- Touches the rim of an optical disc, 120 mm across and 1.2 thick, and holds it upright. Only the rim may be touched, and it must not be marked.
- Two pads sit on each of two facing fingers, the upper one a mirror image of the lower. Datum for the lower pad: the bottom end of its seat.
- Seat: a flat 16 mm long on an upright 8 mm wide, sunk 1 mm, with a 2.7 mm hole 7 mm up from the datum. The metal behind is 6 mm thick.
- With the disc held, its centre is 62.5 mm from the seat's face and 41.75 mm above the datum.
- Each finger presses with up to 22 N, shared by its two pads.
- The disc may arrive up to 1.5 mm out of line along its own axis.
- Dry, clean room air.
- 1,200 a year.

Acetal is softer than a metal finger, slides easily and holds a thread, so the rim can centre itself with little risk of scratches. At 1,200 a year the pads are milled from plate; a mould would save little.

The face slopes from 18.5 mm deep at the datum to 9.5 mm at the other end, 29.4° from the seat. It is then square to the line from the disc's centre and touches the rim about 12 mm up. The mirrored pad touches as far above the centre, so four pads fix the disc both sideways and in height.

A V groove runs along the face, 1.5 mm deep and 120° wide. Its mouth is 5.2 mm, so a 1.2 mm disc is caught up to 2 mm out of line, and only the rim's two edges touch.

The pad is 6 mm thick. One M2.5 screw from behind holds it, with a 7.5 mm thread in the pad, and the seat's step keeps it from turning.

The part in OpenSCAD (millimetres):

```openscad
// Pad.

$fn = 96;
eps = 0.01;

LEAD = 0.3;
DRILL_POINT = 118;
PAD_L = 18.5;
PAD_SHORT = 9.5;
PAD_H = 16;
PAD_T = 6;
VEE_DEPTH = 1.5;  // the four grooves take the rim of a 120 mm disc
VEE_ANGLE = 120;
PAD_SCREW_Z = 7;
PAD_TAP = [2.5, 0.45, 7.5];  // diameter, pitch, depth

// The tapping drill, and how deep it goes.
function core(thread) = [
    round(10 * (thread[0] - thread[1] + 0.001)) / 10,
    thread[2] + 2 * thread[1]
];

// Tapped hole down from z = 0, with a lead-in and the drill's point.
module tapped(thread) {
    r = thread[0] / 2;
    drill = core(thread);
    core_r = drill[0] / 2;
    rotate_extrude()
        polygon([
            [0, eps],
            [r + LEAD, eps],
            [r + LEAD, 0],
            [r, -LEAD],
            [r, -thread[2]],
            [core_r, -thread[2]],
            [core_r, -drill[1]],
            [0, -drill[1] - core_r / tan(DRILL_POINT / 2)]
        ]);
}

// x = 0 lies on the seat; the long edge is at z = 0.
module pad_side() {
    polygon([[0, 0], [0, PAD_H], [-PAD_SHORT, PAD_H], [-PAD_L, 0]]);
}

// Groove along z, cut into the face at x = 0.
module vee() {
    half = (VEE_DEPTH + eps) * tan(VEE_ANGLE / 2);
    linear_extrude(4 * PAD_H, center = true)
        polygon([[-eps, -half], [VEE_DEPTH, 0], [-eps, half]]);
}

difference() {
    rotate([90, 0, 0])
        linear_extrude(PAD_T, center = true)
            pad_side();
    translate([-PAD_L, 0, 0])
        rotate([0, atan2(PAD_L - PAD_SHORT, PAD_H), 0])
            vee();
    translate([0, 0, PAD_SCREW_Z])
        rotate([0, 90, 0])
            tapped(PAD_TAP);
}
```
